Upright carrier for the port at each end of a robot: a depth camera in front, charging contacts behind. One part must serve both. Datum: centre line, top of the base plate (z = 0), outward face of the bracket (y = 0, inward positive).

- Port centre at z = 115, with a clear throat of 60 x 28 mm.
- Camera and hood screws (2.9 mm) at x = ±39. The contact block takes four M4 screws at x = ±25, 22 mm above and below centre.
- Base plate threads: M5 at x = ±71, y = 18.
- Docking pushes inward with up to 900 N. Two M5 stays at x = ±56, z = 90 meet the frame after 0.5 mm.
- At the rear, a pivot pin with a 24 mm nut ends at y = 4.5, z = 58. The bracket is lowered past it 8 mm outside its place, then slid inward.
- Leads pass through to a key switch and a socket at x = ±34, z = 49.
- 600 a year.

One angle of 3 mm DC01, laser cut and bent once, does both jobs. It carries both hole patterns, so the front copy simply leaves some unused. Zinc plating protects it indoors.

The upright is 160 mm wide and the foot 28 mm deep. A 100 x 56 mm opening below the port lets the leads through. It leaves only 60 mm of width there, and without stays 900 N at the port would give over 800 MPa. The two stay holes therefore sit just above the opening. Once the stays touch, the push acts only 25 mm above them: 900 x 25 / (149 x 3²/6) = 100 MPa at their holes. The strips beside the opening bear more. With the foot taken as a hinge, it holds back 900 x 25 / 90 = 250 N, and at z = 70, where the strips reach their least width, that gives 250 x 70 / (60 x 3²/6) = 194 MPa. DC01 is only sure to bear 140 MPa before it yields, so a hard docking can bend the bracket for good. Before it is made, the sheet must be changed to S355MC, also 3 mm thick, which yields at 355 MPa.

The foot has a notch 36 mm wide, open at its edge, so that it passes the pivot nut. The notch ends at y = 11, 6.5 mm short of the pin's end, so the bracket can't drop straight into its place. Lowered 8 mm further out, it clears the pin by 1.5 mm and then slides in below it. The four M4 holes are tapped in the sheet, since the hood leaves hardly any room for nuts on the outward face.

The part in build123d (millimetres):

```python
"""Port bracket, drawn where it stands at the robot's front: its outward face lies at y = -535, the top of the base plate at z = 30, and +y points inward."""

from build123d import *

def both(points):
    """The points and their mirror images across the centre line."""
    return [(s * x, y) for x, y in points for s in (1, -1)]


def grid(dx, dy):
    return [(a * dx / 2, b * dy / 2) for a in (1, -1) for b in (1, -1)]


HANG = (Align.CENTER, Align.CENTER, Align.MAX)
CLEAR = {3: 3.4, 4: 4.5, 5: 5.5, 6: 6.6, 8: 9, 10: 11}  # ISO 273, medium
TRIM_R = 3.5  # corner radius of the throat
PORT_Y, PORT_Z, PORT_W, PORT_H, PORT_SCREW_X, PORT_FEET = 535, 145, 60, 28, 39, (71, 517)
CHARGE_SCREWS = grid(50, 44)
PORT_STAYS = both([(56, -25)])
BASE_Z, BASE_T = 25, 5
FLOOR = BASE_Z + BASE_T
BRACKET_T = 3


def outline(*points, mode=Mode.ADD):
    """A polygon through the points, counter-clockwise, for the sketch that is being drawn."""
    area = sum(a[0] * b[1] - b[0] * a[1] for a, b in zip(points, points[1:] + points[:1]))
    return Polygon(*(points if area > 0 else points[::-1]), align=None, mode=mode)


def spots(face, points):
    """Places on a face, which is a height or a place of its own."""
    return [(face if isinstance(face, Location) else Pos(0, 0, face)) * Pos(*p) for p in points]


def drilled(face, points, d, depth):
    with Locations(*spots(face, points)):
        Cylinder(d / 2, depth, align=HANG, mode=Mode.SUBTRACT)


def flipped(points):
    """The points with the sign of y changed."""
    return [(x, -y) for x, y in points]


def folded_section(corners, t, r):
    """The section of a sheet with square bends of inside radius r; the metal lies left of the line through the corners."""
    p = [Vector(*c) for c in corners]
    left = [(b - a).normalized().rotate(Axis.Z, 90) for a, b in zip(p, p[1:])]
    q = [p[0] + left[0] * t, *(c + (a + b) * t for c, a, b in zip(p[1:], left, left[1:])), p[-1] + left[-1] * t]
    with BuildSketch() as sheet:
        outline(*[(v.X, v.Y) for v in p + q[::-1]])
        for c, e, a, b in zip(p[1:], q[1:], left, left[1:]):
            for corner, radius in zip((e, c) if a.cross(b).Z > 0 else (c, e), (r, r + t)):
                fillet(sheet.vertices().sort_by_distance(corner)[0], radius)
    return sheet.sketch


PORT_BRACKET, PORT_BRACKET_W = [(-PORT_Y, PORT_Z + 30), (-PORT_Y, FLOOR), (-PORT_Y + 28, FLOOR)], 160

with BuildPart() as bracket:
    extrude(Plane.YZ * folded_section(PORT_BRACKET, BRACKET_T, BRACKET_T), PORT_BRACKET_W / 2, both=True)
    with BuildSketch(Plane.XZ.offset(PORT_Y)):
        with Locations((0, PORT_Z)):
            RectangleRounded(PORT_W, PORT_H, TRIM_R)
            with Locations(*both([(PORT_SCREW_X, 0)])):
                Circle(CLEAR[3] / 2)
            with Locations(*CHARGE_SCREWS):
                Circle(4 / 2)
            with Locations(*PORT_STAYS):
                Circle(CLEAR[5] / 2)
        with Locations((0, 82)):
            RectangleRounded(100, 56, 10)
    extrude(amount=-BRACKET_T, mode=Mode.SUBTRACT)
    with BuildSketch(Plane.XY.offset(FLOOR)):
        with Locations((0, PORT_BRACKET[-1][0])):
            RectangleRounded(36, 34, 6)  # passes the nut of the tail's pivot
    extrude(amount=BRACKET_T, mode=Mode.SUBTRACT)
    drilled(FLOOR + BRACKET_T, flipped(both([PORT_FEET])), CLEAR[5], BRACKET_T)

result = bracket.part
```
